Shaft of a direct-drive servo motor, up to 7,900 rpm. Stations in mm behind the mounting face; minus is in front.

- Output: 5 across, from −24 to the face. A pinion with bore 5 is held by a set screw at −16.4. Peak torque 0.4 N m; rack force 35.5 N across at −16.4.
- Front bearing: bore 6, from 2 to 8. Rear bearing: bore 5, from 61 to 66. Both inner rings are pressed on, and a 20 N preload pushes the rear one forwards.
- Magnet ring: bore 13, from 22.5 to 57.5, bonded. Its flux closes through whatever lies inside it, and its bond must survive heating to 120 °C.
- A balance ring, bore 8 and 2 wide, against each end of the magnet's seat.
- Encoder disc: bore 4, hub from 69.8 to 75.6.
- 1,500 a year, for dry rooms.

The magnet's flux passes through the core, so the steel must be magnetic. 420 stainless is, and it can be hardened. Shaft and core are one piece, turned from both ends and ground between centres, so bearing seats and core run true together. Plain ends would give the centres nothing to run in, so each end has a 60° centre hole, drilled 1 mm, 2.1 across at its mouth and 2.3 deep; the smaller end face, 3.4 across inside its chamfer, has room for it.

The diameter rises from 4.99 at the output to 6.004 in the front bearing, 7.96 at the necks and 12.8 at the core, then falls again. The shoulders at 8 and 61 stop the bearings, and the one at 69.8 stops the disc. The core leaves 0.1 a side in the magnet for a flexible glue line, which takes up the core's growth.

Bending is worst at the mounting face: 35.5 × 16.4 / 12.2 = 48 MPa, low for this steel. From there a 1 mm cone leads up to the bearing seat and avoids a sharp step.

A flat 0.5 deep and 15 long takes the set screw. The drive end is induction hardened to 50 HRC against wear.

The part in build123d (millimetres):

```python
"""Shaft. Shaft and rotor core in one; its z is the station."""

from build123d import *

LEAD_IN = 0.3
SHAFT_D = 5
SHAFT_OUT = 24
FLAT_DEEP, FLAT_L = 0.5, 15
STACK_X = 22.5
GLUE_GAP = 0.04
CORE_D = 13
MAGNET_L = 35
MAGNET_GAP = 0.2  # on the diameter: flexible epoxy with 0.1 glass beads, cured at 80 C, takes up the core's growth
CORE_END = STACK_X + MAGNET_L  # core and magnet end together, behind the stator's iron, so that the magnet also works the motor's position sensors there
NECK_D = 8
SEAT_CONE = 1
TAIL_D = 4
TAIL_X = 76
CENTRE_D, CENTRE_MOUTH, CENTRE_DEEP = 1, 2.1, 2.3  # a 60 degree centre hole in each end, for grinding
SHAFT_PLAY = 0.01
BEARING_GRIP = 0.004
FRONT_BEARING, FRONT_X = (6, 10.2, 10.8, 19, 6), 2  # 626-2Z/C3
REAR_BEARING, REAR_X = (5, 8.5, 9.1, 16, 5), 61  # 625-2Z/C3
DISC_HUB_X = 69.8


def shaft_steps():
    """Each diameter of the shaft, with the station where it ends."""
    return [(SHAFT_D - SHAFT_PLAY, FRONT_X - 2 * SEAT_CONE), (FRONT_BEARING[0] + BEARING_GRIP, FRONT_X + FRONT_BEARING[4]), (NECK_D - GLUE_GAP, STACK_X),
            (CORE_D - MAGNET_GAP, CORE_END), (NECK_D - GLUE_GAP, REAR_X), (REAR_BEARING[0] + BEARING_GRIP, REAR_X + REAR_BEARING[4] + 1),
            (SHAFT_D - SHAFT_PLAY, DISC_HUB_X), (TAIL_D - SHAFT_PLAY, TAIL_X)]


def rims(part, z, diameter):
    """The round edges of that diameter about the axis, at height z."""
    return [e for e in part.edges().filter_by(GeomType.CIRCLE) if abs(e.radius - diameter / 2) < 1e-4 and (e.arc_center - Vector(0, 0, z)).length < 1e-4]


steps = shaft_steps()
starts = [-SHAFT_OUT, steps[0][1] + SEAT_CONE] + [end for _, end in steps[1:]]  # a cone leads the front bearing onto its seat
outline = [(0, -SHAFT_OUT)] + [(diameter / 2, z) for (diameter, end), start in zip(steps, starts) for z in (start, end)]
with BuildPart() as shaft:
    with BuildSketch(Plane.XZ):
        Polygon(*outline, (0, TAIL_X), align=None)
    revolve(axis=Axis.Z)
    corners = [(steps[k][0], starts[k]) for k in (0, 2, 3)] + [steps[k] for k in (3, 4, 7)]
    chamfer([e for d, z in corners for e in rims(shaft, z, d)], LEAD_IN)
    with Locations((SHAFT_D / 2 - FLAT_DEEP, 0, -SHAFT_OUT)):
        Box(SHAFT_D, SHAFT_D, FLAT_L, align=(Align.MIN, Align.CENTER, Align.MIN), mode=Mode.SUBTRACT)
    with Locations(Pos(0, 0, -SHAFT_OUT) * Rot(180, 0, 0), Pos(0, 0, TAIL_X)):
        CounterSinkHole(CENTRE_D / 2, CENTRE_MOUTH / 2, CENTRE_DEEP, counter_sink_angle=60)

result = shaft.part
```
